- Closes the far end of a window opener's bar and hinges that end on a frame bracket.
- Datum: the sleeve's end face and centre line; y points outdoors.
- Sleeve: 46 x 32 mm outside with R5 corners, wall 1.2 mm. It has 2.4 mm holes, top and bottom, 24 mm in from the end at y = 5, for 2.2 mm screws.
- At the shortest setting an inner tube comes to 1.5 mm from the end face. Its top and bottom walls have notches 9 mm wide and 30 mm long at y = 5. A plug fills the space between, up to 16.2 mm above and below centre.
- Bracket: knuckle 37.6 mm long and 6.2 mm across, on a 3 mm upright pin, 6 mm out from the end face at y = 9.1. The pin goes in by hand, and has 43.15 mm between its head and its clip, which lie outside the hinge.
- Load at the pin: 19 N, either way along y, and at worst 66 N along the bar.
- Visible, white, indoors at 0 to 45 °C.
- 20,000 a year.

The loads at the pin are small, so cover and hinge can be one moulding. PC-ABS is tough enough and matches the white bar. Across the bar, each ear carries under 10 N on a 3.5 mm lever, between 1 and 2 MPa. Along it, 33 N an ear gives about 3 MPa beside the hole.

The plate is 2.5 mm thick and follows the sleeve's outline. Two ears, 7.6 mm wide, stand 38 mm apart and leave 0.4 mm round the knuckle's length. Their 3.1 mm holes are drilled, so that the pin slips through both in line.

Behind the plate a rim only 1.3 mm deep centres the cap. Anything deeper than 1.5 mm would meet the inner tube at the shortest setting. Two tongues, 28 mm long and 7 mm wide, reach in through the tube's notches to take the screws. They are 5.2 mm thick and end 0.25 mm clear of the plug. Ears and tongues have 0.6° draft along the bar.

CAD program (build123d, mm):

```python
"""Far cap."""

import math
from build123d import *

BAR_H, BAR_D, BAR_R = 46, 32, 5  # sleeve and caps
SLEEVE_WALL, SLIDE_GAP = 1.2, 0.3
HOUSING_H, HOUSING_D, HOUSING_R = (size - n * (SLEEVE_WALL + SLIDE_GAP) for size, n in ((BAR_H, 2), (BAR_D, 2), (BAR_R, 1)))
SLIP = 0.15
FAR_CAP_T = 2.5
DRAFT = 0.6
EAR_L, EAR_W, EAR_R, EAR_Z, EAR_TOP = 6.5, 7.6, 3, 19, HOUSING_H / 2  # two ears; the bracket's knuckle lies between +-EAR_Z
HINGE_OUT = 3.5
HINGE_Y = 8.8
HINGE_HOLE = 3.1
FAR_HINGE_Y = HINGE_Y + SLIDE_GAP
TONGUE_L, TONGUE_W, TONGUE_T, TONGUE_Y = 28, 7, 5.2, 5  # the far cap's tongues
FAR_SCREW_IN = 24
PILOT_D = 1.8
CUT = Mode.SUBTRACT
UP = (Align.CENTER, Align.CENTER, Align.MIN)


def slope(degrees):
    return math.tan(math.radians(degrees))


def oblong(u0, u1, v0, v1, radius=0.0):
    with BuildSketch() as outline:
        with Locations(((u0 + u1) / 2, (v0 + v1) / 2)):
            if radius > 0:
                RectangleRounded(u1 - u0, v1 - v0, radius)
            else:
                Rectangle(u1 - u0, v1 - v0)
    return outline.sketch


def block(u0, u1, v0, v1, w0, w1, draft=0.0, radius=0.0, on=Plane.XY, mode=Mode.ADD):
    """A pad or pocket that has these sizes at height w0 over the plane, and narrows by its draft toward w1."""
    less = abs(w1 - w0) * slope(draft)
    root = oblong(u0, u1, v0, v1, radius)
    end = oblong(u0 + less, u1 - less, v0 + less, v1 - less, radius and max(radius - less, 0.2))
    return loft([on.offset(w0) * root, on.offset(w1) * end], ruled=True, mode=mode)


def post(at, d, w0, w1, draft=0.0, on=Plane.XY, mode=Mode.ADD):
    """A boss or hole of diameter d at height w0 over the plane, which narrows by its draft toward w1."""
    root = Plane(on.from_local_coords((*at, w0)), z_dir=on.z_dir * math.copysign(1, w1 - w0))
    with Locations(root):
        if draft:
            return Cone(d / 2, d / 2 - abs(w1 - w0) * slope(draft), abs(w1 - w0), align=UP, mode=mode)
        return Cylinder(d / 2, abs(w1 - w0), align=UP, mode=mode)


def far_ear(side):
    z0, z1 = sorted((side * EAR_Z, side * EAR_TOP))
    with BuildPart() as lug:
        block(FAR_HINGE_Y - EAR_W / 2, FAR_HINGE_Y + EAR_W / 2, z0, z1, FAR_CAP_T - 0.5, FAR_CAP_T + EAR_L, DRAFT, on=Plane.YZ)
        fillet(lug.edges().filter_by(Axis.Z).group_by(Axis.X)[-1], EAR_R)
    return lug.part


drilled = True

y, z = BAR_D / 2 - SLEEVE_WALL - SLIP, BAR_H / 2 - SLEEVE_WALL - SLIP
with BuildPart() as cap:
    block(-BAR_D / 2, BAR_D / 2, -BAR_H / 2, BAR_H / 2, 0, FAR_CAP_T, DRAFT, BAR_R, Plane.YZ)
    fillet(cap.faces().sort_by(Axis.X)[-1].edges(), 1.5)
    block(-y, y, -z, z, 0, -1.3, 3, BAR_R - SLEEVE_WALL, Plane.YZ)  # pilot rim
    block(1.5 - y, y - 1.5, 1.5 - z, z - 1.5, -1.3, 0, 3, BAR_R - SLEEVE_WALL - 1.5, Plane.YZ, CUT)
    for side in (1, -1):
        add(far_ear(side))
        z0, z1 = sorted((side * (z - TONGUE_T), side * (z + 0.03)))
        block(TONGUE_Y - TONGUE_W / 2, TONGUE_Y + TONGUE_W / 2, z0, z1, 0, -TONGUE_L, DRAFT, 0.8, Plane.YZ)
    if drilled:
        post((FAR_CAP_T + HINGE_OUT, FAR_HINGE_Y), HINGE_HOLE, -BAR_H, BAR_H, mode=CUT)
        post((-FAR_SCREW_IN, TONGUE_Y), PILOT_D, -BAR_H, BAR_H, mode=CUT)

result = cap.part
```
